Laboratories lead a logger's cable into our refrigerator through a port in its right side. When no cable is in use, something must close that port against warm, damp room air. That is this part. Staff pull it out and push it back with bare fingers, without tools; aim at 10 to 20 N.

Take the port's axis and its outer face as datum. The bore is 12.7 mm and runs straight in for 49 mm, through a 3 mm plastic flange, a plastic sleeve and an inner flange. The flange's face is flat out to 22 mm diameter, then slopes back towards the cabinet's side and ends at 42 mm.

The chamber is at 2 to 10 °C. The cabinet's side may be 17.5 K warmer than a 30 °C room. Detergent and 70% ethanol are used for wiping. Beside the cabinet there are only about 50 mm of air. One for each cabinet makes 3,000 a year.

To seal by squeeze and still come out by hand, the plug must be soft. I use silicone, compression-moulded in one piece.

The shank is 13 mm across in a 12.7 mm bore, so it is squeezed by 0.15 mm a side. It is hollow, with a wall of 1.6 to 1.8 mm where it is squeezed, so that it gives inwards; a solid one would push much harder on the bore. It goes in 10 mm, and the last 2 mm taper to 11.6 mm to find the hole. The pull is estimated at 10 to 20 N and is to be tested.

An 18 mm head rests on the flat of the flange and stops the plug from being pushed through. It is 4 mm thick, which takes little of the 50 mm beside the cabinet.

A tab 12 mm wide and 2 mm thick reaches 15 mm past the head. Its underside is 2 mm off the flange's face, and further off where the flange slopes away, so a fingertip gets under it.

The model, in CadQuery:

```python
"""Port plug. A hollow bung, 0.15 a side larger than the port, with a tab to pull it by"""

import cadquery as cq

PORT_D = 12.7
TAB_Z = 2


def turned(points):
    """Revolves a closed (radius, z) outline."""
    return cq.Workplane("XZ").polyline(points).close().revolve(360, (0, 0, 0), (0, 1, 0))


r = PORT_D / 2 + 0.15
part = turned([(0, 4), (9, 4), (9, 0), (r, 0), (r, -8), (r - 0.7, -10), (4.9, -10), (4.7, 1), (0, 1)])
tab = cq.Workplane("XY", origin=(0, -12, TAB_Z)).slot2D(24, 12, 90).extrude(4 - TAB_Z)

result = part.union(tab)
```
